For a motor's encoder socket we need a contact pin, seven to a socket and 420,000 a year. Plastic is moulded round it, and the mould grips it at both ends.

Heights are from the socket's sealing face. The plastic floor runs from 0 to 2.4 mm. Above it, the plug's spring contact takes a flat pin 0.4 × 0.6 mm, which must end at 6.4 mm. Below the floor, a thin wire, 0.5 mm over its insulation, is soldered on; the space there is 3.8 mm deep. Pins in a row stand 2 mm apart, flat side to flat side. There are two rows, of four and three pins, 2 mm apart between centres and shifted by 1 mm, so that each pin faces a gap in the other row.

Plugging and unplugging must not push the pin through the floor or pull it out. The pins carry data, a 5 V supply of 60 mA and a battery line of less than 0.1 mA, so the contact has to stay clean for years.

A flat pin of even thickness is a stamping. I blank it from 0.4 mm brass strip, C260, which solders well and carries 60 mA with ease. Tumbling takes off the burrs. Gold over nickel keeps the contact clean, which the weak battery current needs most.

The pin is 0.6 mm wide and 7.6 mm long in all. It reaches 4 mm above the floor into the plug, and its end narrows to 0.4 mm so that it finds the spring.

Between 0.7 and 1.7 mm, in the middle of the floor, it widens to 1.2 mm. The plastic closes over and under these shoulders, so the pin can't move either way. They spread in the plane of the strip, not toward the next pin in the row, and the 1.6 mm between flat sides remains. Toward the other row they come nearer: 0.6 mm along and 0.8 mm across leave 1 mm of plastic between shoulders, ample for 5 V.

The tail stands 1.2 mm out of the floor: enough for the mould to grip and for the solder joint.

The part in CadQuery (millimetres):

```python
"""Signal pin, lying flat: its heights run along Y, and y = 0 is the socket's sealing face."""

import cadquery as cq

ANCHOR = (0.7, 1.7, 0.5)
CONTACT_T = 0.4
CONTACT_W = 0.6
CONTACT_TIP = 6.4
CONTACT_TAIL = 1.2


def contact_outline(width, tip, tail):
    """Half of a flat contact: pointed tip, anchor in the plastic, solder tail."""
    w, (z0, z1, reach) = width / 2, ANCHOR
    reach = min(reach, w)
    return [(w, -tail), (w, z0), (w + reach, z0), (w + reach, z1), (w, z1), (w, tip - 0.4), (w - min(0.4, w / 3), tip)]


def both_sides(half):
    return half + [(-x, y) for x, y in reversed(half)]


points = both_sides(contact_outline(CONTACT_W, CONTACT_TIP, CONTACT_TAIL))
t = CONTACT_T

result = cq.Workplane("XY").polyline(points).close().extrude(t)
```
